Right wall of a power box, 60 a year. Heights from the ground; y rearward from mid-depth. Edge screws lie 9.5 mm inside the outer face.
- Floor at 21.5: M4, y ±50, ±140. Its rim covers the outside up to 70.
- Cover underside at 534.5: M4, y 0, ±69, ±138.
- Rear panel at y 180.5: M3, heights 59, 125, 224, 323, 422, 511.
- Front panels at y −180.5: M3, heights 59, 125, 185, 275, 365, 511. Handle screw heads need 10 mm holes, 12.5 inside, heights 397, 497.
- Deck: M4, height 374, y −30, 58, 146.
- Rail carriers: M4, y −103.5, heights 198, 222, 328, 352.
- Cable posts: M4, y −72, heights 110, 210, 340.
- Earth stud: M5, y −125, height 120.
- Lifting grip: M4, height 435, y ±37.5, ±112.5; 930 N upward, 29.8 Nm outward bending.
- Air, 24 m³/h, enters beside a transformer (y −24 to 144). IP20.

This wall ties floor, cover and panels together and carries half the lift. It is a pan of 1.52 mm steel with all four edges turned in, punched, bent and nickel plated.

The flanges are 23 mm wide. The holes for the handle screw heads end 17.5 mm in, which leaves 5.5 mm of metal, and the edge nuts clear the bend.

The grip decides the thickness. Its 29.8 Nm is held between the deck screws and the cover, 160 mm apart, so 186 N acts at each. At the grip's screws the moment is 186 × 61 = 11.3 Nm. Over 260 mm of sheet less four holes, that makes about 125 MPa, against 140 MPa yield. It is the wall's tightest margin and needs a load test.

Air enters through 18 slots of 50 × 5 mm, 4,500 mm², between 92 and 158 mm height. That is above the floor's rim and beside the transformer. Webs of 7 mm remain between rows.

CAD program (CadQuery, mm):

```python
"""Right wall, drawn flat: outer face on z = 0, flanges toward +z (into the box).
x runs forward from mid-depth, y upward from the wall's middle, 278 above the ground."""

import cadquery as cq

T = 1.52                                # 16 gauge sheet
WIDTH, DEPTH, HEIGHT = 529, 364, 516    # over the walls, over the panels, without the feet
FOOT_H = 20
TOP = FOOT_H + HEIGHT
SIDE, FACE = WIDTH / 2, DEPTH / 2
FLANGE_Y = FACE - T                     # where the panels bear
PAST_BEND = 1                           # reach of a bend relief past the bend
WALL_FLANGE = 23
EDGE_X = 255
COVER_YS = [69 * i for i in range(-2, 3)]
COLUMN_ZS = [59, 125, 224, 323, 422, 511]
FRONT_ZS = [*COLUMN_ZS[:2], 185, 275, 365, COLUMN_ZS[-1]]
SILL_YS, NUT_INSET = [-140, -50, 50, 140], 11
CLEARANCE = {4: 5.5}                    # roomy: the patterns lie across bends
CLINCH = {3: 4.2, 4: 5.4}               # hole
VENT, VENT_PITCH, INTAKE_Z, INTAKES = (50, 5), (60, 12), 125, (3, 6)
PULL_X = 252
PULL_TOP = 497
PULL_SPAN = 100
PULL_HEAD_ROOM = 10
GRIP_Z = 460
GRIP_SCREWS = [(75 * (i - 1.5), -25) for i in range(4)]
DECK_Z = 385
DECK_SCREW_YS = [-30, 58, 146]
RAIL_ZS = [340, 210]
RAIL_Y = -122
RAIL_H = 7.5
CARRIER_PITCH = 24
STUD_D = 5
WALL_STUD_AT = (-125, 120)
RUN_Y = RAIL_Y + RAIL_H + NUT_INSET
TRUNK_Y, TRUNK_ZS = -72, [*RAIL_ZS, 110]
CORE_Y = 60

FLOOR = FOOT_H + T
WALL_H = TOP - T - FLOOR
MIDDLE_Z = FLOOR + WALL_H / 2


def on_wall(y, z):
    """A point of the product, in the plane of the wall's sheet."""
    return -y, z - MIDDLE_Z


def channel(plane, width, length, flange):
    """A sheet with two opposite edges turned up."""
    half = width / 2
    return (
        cq.Workplane(plane)
        .moveTo(-half, flange)
        .lineTo(-half, 2 * T)
        .tangentArcPoint((2 * T, -2 * T))
        .lineTo(half - 2 * T, 0)
        .tangentArcPoint((2 * T, 2 * T))
        .lineTo(half, flange)
        .lineTo(half - T, flange)
        .lineTo(half - T, 2 * T)
        .tangentArcPoint((-T, -T))
        .lineTo(2 * T - half, T)
        .tangentArcPoint((-T, T))
        .lineTo(T - half, flange)
        .close()
        .extrude(length / 2, both=True)
    )


def pan(width, depth, flange):
    """A sheet with all four edges turned up and open corners."""
    corner = 2 * T + PAST_BEND
    return channel("XZ", width, depth - 2 * corner, flange).union(
        channel("YZ", depth, width - 2 * corner, flange)
    )


def drills(plane, origin, points, d):
    """Cutters for round holes through the sheet at origin."""
    return cq.Workplane(plane, origin=origin).pushPoints(points).circle(d / 2).extrude(5, both=True)


wall = pan(2 * FLANGE_Y, WALL_H, WALL_FLANGE)

# air intakes
wall = wall.cut(
    cq.Workplane("XY")
    .center(*on_wall(CORE_Y, INTAKE_Z))
    .rarray(*VENT_PITCH, *INTAKES)
    .rect(*VENT)
    .extrude(5, both=True)
)

# earth stud, and screws to the deck, the rail carriers and the tie posts
deck = [on_wall(y, DECK_Z - NUT_INSET) for y in DECK_SCREW_YS]
carriers = [on_wall(RUN_Y, z + dz / 2) for z in RAIL_ZS for dz in (-CARRIER_PITCH, CARRIER_PITCH)]
trunk = [on_wall(TRUNK_Y, z) for z in TRUNK_ZS]
wall = wall.cut(drills("XY", (0, 0, 0), [on_wall(*WALL_STUD_AT)], STUD_D))
wall = wall.cut(drills("XY", (0, 0, 0), deck + carriers + trunk, CLEARANCE[4]))

# clinch nuts for the lifting grip
grip = [on_wall(y, GRIP_Z + dz) for y, dz in GRIP_SCREWS]
wall = wall.cut(drills("XY", (0, 0, 0), grip, CLINCH[4]))

# front flange: room for the pull's screw heads, and clinch nuts for the panels
front, rear = (FLANGE_Y, 0, 0), (-FLANGE_Y, 0, 0)
pulls = [(z - MIDDLE_Z, SIDE - PULL_X) for z in (PULL_TOP - PULL_SPAN, PULL_TOP)]
wall = wall.cut(drills("YZ", front, pulls, PULL_HEAD_ROOM))
wall = wall.cut(drills("YZ", front, [(z - MIDDLE_Z, SIDE - EDGE_X) for z in FRONT_ZS], CLINCH[3]))

# rear flange: clinch nuts for the rear panel
wall = wall.cut(drills("YZ", rear, [(z - MIDDLE_Z, SIDE - EDGE_X) for z in COLUMN_ZS], CLINCH[3]))

# top and bottom flanges: clinch nuts for the top cover and the base
wall = wall.cut(drills("XZ", (0, WALL_H / 2, 0), [(-y, SIDE - EDGE_X) for y in COVER_YS], CLINCH[4]))
wall = wall.cut(drills("XZ", (0, -WALL_H / 2, 0), [(-y, SIDE - EDGE_X) for y in SILL_YS], CLINCH[4]))

result = wall
```
